Behind an 82 x 30 mm window in a beach rover's front panel, a camera must sit in the open while the electronics behind it stay free of sand. Taking the window's centre and the panel's inner face as datum, the lens axis is 2.5 mm up and the back of the camera's board is 14.5 mm behind the panel. The board has holes 21 mm apart, 8 mm above and 4.5 mm below the lens, for 1.7 mm tapping screws. Two 20 mm lamps flank the lens at 29 mm. A flat cable 16 mm wide leaves rearward. The panel offers a recess 0.8 mm deep and 2.3 mm wide round the window, and M3 threads 48 mm to each side, 7.5 mm behind its inner face. Only the camera's weight loads it. We need 20 a year.

I make a closed cup that extends the window inward, so whatever blows in stays on the outside and can leave by the window. It is printed in ASA on its back, with the mouth upward.

The inside is the full 82 x 30 mm, and the two lamps nearly fill its width. The walls are 2 mm thick, and their rim enters the panel's recess, which makes a small step for a bead of sealant.

Four 3 mm posts hold the board off the back wall and leave room for the folded cable. The cable leaves through a slit of 17 x 1.2 mm, a little above the middle and hidden behind the board, where sand hardly reaches. Fine sand could still pass beside the cable, so a bead of sealant closes the slit from behind once the cable is through. Two ears, 12 mm thick, reach forward to the panel's threads, so the screws go in from behind.

The part in build123d (millimetres):

```python
"""Camera cup. Its floor is closed, so what falls in leaves by the window; the ribbon's slit is a little above the middle of the back, behind the camera's board.

x points to the rover's left, y rearward and z up; the window's centre on the panel's inner face is at (0, 4.5, 215).
"""

from build123d import *

M3 = 3.4
SMALL_PILOT = 1.35
WALL = 2.5
BOX_FRONT = 2
WINDOW_W, WINDOW_H, WINDOW_Z = 82, 30, 215
CUP_FLOOR, CUP_WALL, CUP_SINK, CUP_SCREW_X, CUP_EAR = 22, 2, 0.8, 48, 12
CAMERA_Y = 19
LENS_Z = 217.5
RIBBON_Z = 219
RIBBON_SLIT = (17, 1.2)
CAMERA_HOLES = [(x, z) for x in (-10.5, 10.5) for z in (8, -4.5)]  # Raspberry Pi camera, 21 x 12.5
CUT, FOOT = Mode.SUBTRACT, (Align.CENTER, Align.CENTER, Align.MIN)
LEFT = (1, 0, 0)
REAR = (0, 1, 0)
FRONT = (0, -1, 0)
UP = (0, 0, 1)


def place(at, way=UP, x=None):
    """A location at a point, with its z along way."""
    return Plane(origin=at, z_dir=way, x_dir=x or (REAR if abs(way[0]) > 0.99 else LEFT)).location


def block(x, y, z, mode=Mode.ADD):
    """A box between two x, two y and two z."""
    with Locations(tuple((a + b) / 2 for a, b in (x, y, z))):
        Box(*(abs(b - a) for a, b in (x, y, z)), mode=mode)


def peg(at, way, d, length, mode=Mode.ADD):
    with Locations(Plane(origin=at, z_dir=way)):
        Cylinder(d / 2, length, align=FOOT, mode=mode)


rim, back = BOX_FRONT + WALL - CUP_SINK, CUP_FLOOR + CUP_WALL
w, low, high = WINDOW_W / 2, WINDOW_Z - WINDOW_H / 2, WINDOW_Z + WINDOW_H / 2
with BuildPart() as cup:
    block((-w - CUP_WALL, w + CUP_WALL), (rim, back), (low - CUP_WALL, high + CUP_WALL))
    with BuildSketch(Plane.XZ.offset(-back)):
        with Locations((0, WINDOW_Z)):
            SlotCenterToCenter(2 * CUP_SCREW_X, 9)
            with GridLocations(2 * CUP_SCREW_X, 0, 2, 1):
                Circle(M3 / 2, mode=CUT)
    extrude(amount=CUP_EAR)
    block((-w, w), (rim, CUP_FLOOR), (low, high), CUT)
    for x, z in CAMERA_HOLES:
        peg((x, CUP_FLOOR, LENS_Z + z), FRONT, 4.5, CUP_FLOOR - CAMERA_Y)
        peg((x, back, LENS_Z + z), FRONT, SMALL_PILOT, back - CAMERA_Y, CUT)
    with Locations(place((0, back, RIBBON_Z), FRONT)):
        Box(*RIBBON_SLIT, CUP_WALL, align=FOOT, mode=CUT)

result = cup.part
```
